In a drone's rotor motor two ball bearings, 6 x 15 x 5 mm, share one shaft. Their inner rings are clamped together by an M3 screw in the shaft's end, and this piece keeps them apart.
- Distance between the inner rings: 7.5 mm.
- Inner rings: 6 mm bore, 8.9 mm outside. The outer rings must not be touched.
- Shaft: 6 mm, with a 0.3 mm chamfer on its tip. It is pushed in last, blind, with this piece already lying between the bearings.
- Housing between the bearings: 13 mm bore. A wave washer, 12 mm inside and 0.7 mm high, lies against the upper bearing.
- Clamping force up to 2 kN; turns with the shaft at up to 4,500 rpm.
- Damp air reaches it. We need 400 a year.

A plain sleeve would do the clamping, but it could slide sideways in the 13 mm housing and block the shaft. So the spacer has a collar of 12.6 mm, which keeps it within 0.2 mm of the axis. Its bore has 0.3 mm chamfers at both ends, and with the shaft's own chamfer the tip always finds its way in.

The collar is 3 mm long and sits in the middle, clear of both bearings and of the wave washer. Both ends are alike, so it cannot go in upside down.

The ends are 8.5 mm outside, just inside the inner rings' 8.9, and the bore is 6.1. About 21 mm² of face carries the clamp: 2 kN makes 93 MPa, well within stainless 303. That steel turns cleanly and stands damp air without plating. One end, collar and bore are made in the first chucking, the other end in the second.

The model, in OpenSCAD:

```openscad
// Bearing spacer. Between the inner rings; its collar keeps it within 0.2 of the axis until the shaft finds its chamfer.

$fn = 96;

boss_top = 34;
bearing_w = 5;
bearing_way = 13;
bearing_z = [16.5, boss_top - bearing_w];
distance_d = 8.5;
distance_bore = 6.1;
distance_l = bearing_z[1] - bearing_z[0] - bearing_w;
distance_collar = bearing_way - 0.4;
distance_collar_l = 3;

// One end of the bearing spacer, from its face to the collar.
shoulder = (distance_l - distance_collar_l) / 2;
distance_end = [
    [distance_d / 2, 0],
    [distance_d / 2, shoulder],
    [distance_collar / 2 - 0.3, shoulder],
    [distance_collar / 2, shoulder + 0.3]
];

lower = concat([[distance_bore / 2, 0.3], [distance_bore / 2 + 0.3, 0]], distance_end);
upper = [for (i = [len(lower) - 1 : -1 : 0]) [lower[i][0], distance_l - lower[i][1]]];

module spacer() {
    rotate_extrude()
        polygon(concat(lower, upper));
}

spacer();
```
